- Sets the distance between the inner rings of two taper roller bearings in a wheel hub, and with it their end play.
- Datum: the inboard ring's inner end face.
- The other ring's face stands nominally 6.5 mm away. Castings and bearings vary, and each hub must end up with 0.05 mm of end play.
- Axle: 25 mm journal through the middle.
- Bearings: 30205. Their cages turn close beside the inner rings' small ends, which the spacer bears on; the bearing tables allow a shoulder of at most 31 mm diameter there.
- Hub: a rib of 45 mm bore turns round the part and must not touch it.
- An end bolt squeezes rings and spacer together with about 28 kN.
- Runs in grease behind a seal.
- 2,400 a year.

With a spacer of the right length, the fitter can tighten the end bolt fully and needs no feel for the bearing setting. The length is therefore the dimension that matters most: 6.5 mm nominal, faced to suit each hub.

A plain ring, 31 mm outside with a 25.2 mm bore, slides over the journal and stays 7 mm clear of the rib. The inner rings' 1 mm corners leave its end face bearing from about 27 mm outward, so 182 mm² carries the clamp at 28,000 / 182 = 154 MPa, which needs no hardening.

The outside is the largest that the bearings allow, so its tolerance is +0/-0.2 mm. A 32 mm ring would bear on more of the inner rings, but it would be 1 mm too large: the cages could rub on it.

At 2,400 a year cutting time counts, so I use free-cutting steel tube. Each ring is turned and parted off in one chucking, and the parting tool's offset leaves it slightly long for the final facing. Tumbling removes the burrs, and oil protects it until assembly.

The model, in build123d:

```python
"""Bearing spacer."""

from build123d import *

ON_BASE = (Align.CENTER, Align.CENTER, Align.MIN)
BEARING_W = 16.25
CONE_W = 15
HUB_RIB_W = 4
SEAT_FROM = 10  # from the hub's inner face to the back of the first cone
HUB_RIB_FROM = SEAT_FROM + BEARING_W
SEAT_TO = HUB_RIB_FROM + HUB_RIB_W + BEARING_W
SPACER_D, SPACER_BORE, SPACER_W = 31, 25.2, SEAT_TO - SEAT_FROM - 2 * CONE_W  # between the cones; faced to suit each hub, for 0.05 of end play
outside = SPACER_D  # +0/-0.2: the most that clears the bearings' cages
bore = SPACER_BORE
height = SPACER_W

with BuildPart() as part:
    Cylinder(outside / 2, height, align=ON_BASE)
    Hole(bore / 2)

result = part.part
```
